- Lower half of a box on a robot's forearm that joins cables and stores a tool hose's slack.
- Datum: centre of the floor's underside; x forward, y left, z up.
- Hose, 44 mm: runs back at y −135, turns with 135 mm radius to x −302, and returns at y 135, z 43 into a retractor body of 63 mm. This starts at x 0 and must stick out in front, ending at x 330.
- Right wall: rubber boot for an 80 mm hole, x 200, z 58. Left wall: grommet for 32 mm, x −200, z 83. Rear wall: cable opening 130 x 80, centre z 65, under a screwed hood.
- Lid: skirts 356 mm apart, underside at z 128, with 5 mm foam to be squeezed to 3.5.
- Carried at x −130 and 160 by bars under the floor: M8 screws at y ±45, M6 threads in the bars at y ±158.
- M4 screws: lid at x −260, 0 and 260, z 116 on both sides; hood at y ±78, z 23 and 107; retractor at x 46, 74, 236 and 264, y 93.
- M6 screws in the floor: hose guides at x −280, y ±150 and x −30, y ±98; hose clamp at x 15, y −97; earth lead at x 20, y −30.
- Hose pull 40 N; fast swings; steel chips.
- 200 a year.

The hose sets the size. Its loop reaches x −302 and the rear wall's inner face is at −308. In front, the wall at x 310 lets the retractor's last 20 mm out through a 64 mm hole. That makes 620 mm of length. The lid's skirts set the width. At their full 356 mm the tray would have no play between them, and paint or a bend 0.5 mm out would jam the lid, so it is 355 mm wide. The squeezed foam sets the height, 124.5 mm.

I cut it from 2 mm DC01, bend up all four walls with an inside radius of 2 mm, and weld the corners to keep chips out. At the foot of each corner, the bends leave a relief of about 3 mm where they meet. Small chips would get in there, so all four are closed with polyurethane sealant after painting. Swinging cables would chafe on sharp edges at the rear opening, so these are rounded by 0.5 mm on both faces before painting. The plate between this wall and the hood has the same opening, and I have asked its designer to round those edges by 0.5 mm too.

An M4 thread in 2 mm sheet would have fewer than three turns. The lid, hood, retractor and inner fittings are therefore held by clinch nuts, pressed into holes of 5.4 mm for M4 and 8.7 mm for M6. The four carrying points have plain 9 mm holes for M8, with four of 6.6 mm further out for the bars under the floor.

CAD program (build123d, mm):

```python
"""Cable tray."""

import math
from typing import NamedTuple
from build123d import *

EDGE_BREAK = 0.4  # on the walls' upright edges at the corners
PITCH = {3: 0.5, 4: 0.7, 5: 0.8, 6: 1, 8: 1.25, 10: 1.5, 12: 1.75, 16: 2, 20: 2.5, 24: 3}
CLEAR = {3: 3.4, 4: 4.5, 5: 5.5, 6: 6.6, 8: 9, 10: 11, 12: 13.5, 16: 17.5, 20: 22, 24: 25}
SCREW_HEAD = {3: (5.5, 2.5), 4: (7, 3), 5: (8.5, 4), 6: (10, 5), 8: (13, 6), 10: (16, 8), 12: (18, 10), 16: (24, 14), 20: (30, 17), 24: (36, 19)}  # ISO 4762: across, key
POINT = 0.3  # length of a drill's point, in diameters
SIDES = {"+y": 1, "-y": -1}


def facing(way, x=0, y=0, z=0):
    """The plane at a point that looks along a named axis."""
    normal = [(way[1] == axis) * (1 if way[0] == "+" else -1) for axis in "xyz"]
    return Plane(origin=(x, y, z), x_dir=(0, 1, 0) if way[1] == "x" else (1, 0, 0), z_dir=normal)


def corners_of(x, y):
    return [(x, y), (-x, y), (-x, -y), (x, -y)]


def rounded(points):
    """Arcs (start, middle, end, radius) for a polygon of corners (x, y) or (x, y, radius); a sharp corner has radius 0, a hollow one a negative radius."""
    arcs = []
    for before, corner, after in zip(points[-1:] + points, points, points[1:] + points[:1]):
        at, r = Vector(corner[:2]), corner[2] if len(corner) > 2 else 0
        back, on = (Vector(before[:2]) - at).normalized(), (Vector(after[:2]) - at).normalized()
        half = math.radians(back.get_angle(on)) / 2
        spots = [at + back * r / math.tan(half), at + (back + on).normalized() * (r / math.sin(half) - r), at + on * r / math.tan(half)] if r else [at] * 3
        arcs.append((*[(p.X, p.Y) for p in spots], r if on.cross(back).Z > 0 else -r))
    return arcs


def edges_of(arcs):
    """Such arcs and the straights between them, in their order."""
    edges = []
    for (start, middle, end, r), following in zip(arcs, arcs[1:] + arcs[:1]):
        if r:
            edges.append(Edge.make_three_point_arc(start, middle, end))
        if math.dist(end, following[0]) > 1e-4:
            edges.append(Edge.make_line(end, following[0]))
    return edges


def sketch(arcs, plane=Plane.XY):
    return plane.location * Face(Wire(edges_of(arcs)))


def oblong(length, width, radius=0, x=0, y=0):
    return [(x + u, y + v, radius) for u, v in corners_of(length / 2, width / 2)]


def tube(bore, outside, start, end):
    return [(bore / 2, start), (outside / 2, start), (outside / 2, end), (bore / 2, end)]


def turned(outline, plane=Plane.XY):
    """A half-section (r, z) revolved about the plane's normal."""
    with BuildPart() as piece:
        revolve(sketch(rounded(outline), Plane.XZ), Axis.Z)
    return plane.location * piece.part


def slab(arcs, plane, height, taper=0):
    """An outline pulled along the plane's normal."""
    with BuildPart() as piece:
        extrude(sketch(arcs, plane), height, dir=plane.z_dir, taper=taper)
    return piece.part


class Holes(NamedTuple):
    """Like holes that start on a plane and run against its normal."""
    plane: Plane
    spots: list
    d: float
    depth: float  # of the full diameter, or of the thread
    pitch: float = 0
    sink: tuple = ()  # counterbore or spot face: diameter, depth
    reamed: bool = False

    @property
    def core(self):
        return round(self.d - self.pitch + 0.01, 1) if self.pitch else self.d - self.reamed * (0.2 if self.d < 12 else 0.5)

    @property
    def drilled(self):
        return self.depth + 3 * self.pitch

    def places(self, lift=0):
        return [self.plane.location * Pos(u, v, lift) for u, v in self.spots]

    def cutters(self):
        outline = [(0, 1), (0, -self.drilled - POINT * self.core), (self.core / 2, -self.drilled)]
        outline += [(self.core / 2, -self.depth), (self.d / 2, -self.depth)] if self.pitch else [(self.d / 2, -self.depth)] if self.reamed else []
        outline += [(self.d / 2, -self.sink[1]), (self.sink[0] / 2, -self.sink[1]), (self.sink[0] / 2, 1)] if self.sink else [(self.d / 2, 1)]
        cutter = turned(outline)
        return [place * cutter for place in self.places()]

    def threads(self):
        top = -self.sink[1] if self.sink else 0
        return [{"male": False, "d": self.d, "pitch": self.pitch, "from": list(a.position), "to": list(b.position)} for a, b in zip(self.places(top), self.places(-self.depth))]


def tapped(plane, spots, size, depth, sink=(), pitch=0):
    return Holes(plane, spots, size, depth, pitch or PITCH[size], sink)


def cleared(plane, spots, size, depth, sink=0):
    """Clearance holes through a wall, counterbored if sink is given."""
    return Holes(plane, spots, CLEAR[size], depth + 1, sink=(SCREW_HEAD[size][0] + (2 if size < 16 else 4), sink) if sink else ())


def drilling(*groups):
    return [cutter for holes in groups for cutter in holes.cutters()]


CLINCH = {4: (5.4, 7.9, 2), 6: (8.7, 11, 4)}  # shank, body, height


def clamp_reach(d):
    """From the middle of a harness clamp to its screw."""
    return d / 2 + 16


GASKET_GAP = 3.5
LID_PLAY = 1  # between the lid's skirts, for paint and bending
GLAND_D = 80
BOX_PADS = (-130, 160)
BEARER_T = 8
BOX_FEET = [(x, y) for x in BOX_PADS for y in (-45, 45)]
HOSE_D = 44
BOX_L = 620
BOX_W = 360
BOX_H = 130
BOX_T = 2
BEND_R = 2
BOX_SCREWS = [(x, BOX_H - 14) for x in (-260, 0, 260)]
BOX_INLET, BOX_OUTLET = (200, 58, GLAND_D), (-200, 83, 32)  # x, height, diameter: the harness on the right, the leads of motor 3 on the left
HOOD_WINDOW = (130, 80, 10)
WINDOW_ROUND = 0.5  # on the window's edges, so that they don't chafe the cables
HOOD_SPOTS = [*corners_of(78, 42), (-78, 106), (78, 106)]
TRAY_W, TRAY_H = BOX_W - 2 * BOX_T - LID_PLAY, BOX_H - BOX_T - GASKET_GAP
END_W, SIDE_L, CORNER_GAP, CORNER_H = TRAY_W - 10, BOX_L - 10, 0.5, 4.5  # the walls are so wide at their bends; above CORNER_H they close up, and the corners are welded; the reliefs below it are sealed after painting
END_WALL_W = TRAY_W - 2 * BOX_T - 2 * CORNER_GAP
HOSE_R = 135
HOSE_Z = 43
HOSE_CLAMP_X = 15
HOSE_AT = (HOSE_R, HOSE_Z)  # in the front wall
LOOP_GUIDE_ROUNDS = [(x, side * y, CLEAR[6]) for x, y in ((-280, 150), (-30, 98)) for side in (-1, 1)]
RETRACTOR_D = 63
RETRACTOR_XS = (60, 250)
RETRACTOR_FEET = [(x + u, HOSE_R - 42) for x in RETRACTOR_XS for u in (-14, 14)]
BOX_EARTH_AT = (20, -30)
FLOOR_NUT_SPOTS = [*[(x, y) for x, y, _ in LOOP_GUIDE_ROUNDS], (HOSE_CLAMP_X, clamp_reach(HOSE_D) - HOSE_R), BOX_EARTH_AT]
BEARER_HOLES = tapped(Plane.XY.offset(BEARER_T), [(0, -158), (0, 158)], 6, BEARER_T + 2)
BEARER_SPOTS = [(x, y) for x in BOX_PADS for _, y in BEARER_HOLES.spots]
TRAY_SIDES = {"-y": facing("+y", y=BOX_T - TRAY_W / 2), "+y": facing("-y", y=TRAY_W / 2 - BOX_T)}  # inner faces
LID_NUT_HOLES = [Holes(TRAY_SIDES[side], [(x, up * z) for x, z in BOX_SCREWS], CLINCH[4][0], BOX_T + 1) for side, up in (("-y", -1), ("+y", 1))]
HOOD_NUT_HOLES = Holes(facing("+x", BOX_T - BOX_L / 2, 0, BOX_H / 2), HOOD_SPOTS[:4], CLINCH[4][0], BOX_T + 1)
FOOT_NUT_HOLES, FLOOR_NUT_HOLES = (Holes(facing("-z"), [(x, -y) for x, y in spots], CLINCH[size][0], BOX_T + 1) for spots, size in ((RETRACTOR_FEET, 4), (FLOOR_NUT_SPOTS, 6)))
NUT_HOLES = [*LID_NUT_HOLES, HOOD_NUT_HOLES, FOOT_NUT_HOLES]


def channel(width, height, flip=1):
    """The section of a bent U that stands on z = 0, or hangs from it."""
    out, inside = BEND_R + BOX_T, width / 2 - BOX_T
    return rounded([(-width / 2, flip * height), (-width / 2, 0, out), (width / 2, 0, out), (width / 2, flip * height), (inside, flip * height), (inside, flip * BOX_T, BEND_R), (-inside, flip * BOX_T, BEND_R), (-inside, flip * height)])


with BuildPart() as tray:
    add(slab(channel(BOX_L, TRAY_H), facing("-y", y=END_W / 2), END_W))
    add(slab(channel(TRAY_W, TRAY_H), facing("+x", -SIDE_L / 2), SIDE_L))
    for side in (-1, 1):
        for wall in (oblong(BOX_T, END_WALL_W, x=side * (BOX_L - BOX_T) / 2), oblong(BOX_L, BOX_T, y=side * (TRAY_W - BOX_T) / 2)):
            add(slab(rounded(wall), Plane.XY.offset(CORNER_H), TRAY_H - CORNER_H))
    chamfer(tray.edges().filter_by(Axis.Z).group_by(SortBy.LENGTH)[-1], EDGE_BREAK)
    add(drilling(cleared(Plane.XY.offset(BOX_T), BOX_FEET, 8, BOX_T), cleared(Plane.XY.offset(BOX_T), BEARER_SPOTS, 6, BOX_T), Holes(facing("+x", BOX_L / 2), [HOSE_AT], RETRACTOR_D + 1, BOX_T + 1),
                 *NUT_HOLES, FLOOR_NUT_HOLES), mode=Mode.SUBTRACT)
    add([turned(tube(0, d, -BOX_T, 0), facing(side, x, y * TRAY_W / 2, z)) for (side, y), (x, z, d) in zip(SIDES.items(), (BOX_OUTLET, BOX_INLET))], mode=Mode.SUBTRACT)
    add(slab(rounded(oblong(*HOOD_WINDOW)), facing("+x", -BOX_L / 2, 0, BOX_H / 2), BOX_T), mode=Mode.SUBTRACT)
    window_edges = [edge for edge in tray.edges().filter_by(Axis.X, reverse=True) if edge.center().X < BOX_T + 1 - BOX_L / 2
                    and abs(edge.center().Y) < HOOD_WINDOW[0] / 2 + 1 and abs(edge.center().Z - BOX_H / 2) < HOOD_WINDOW[1] / 2 + 1]
    fillet(window_edges, WINDOW_ROUND)

result = tray.part
```
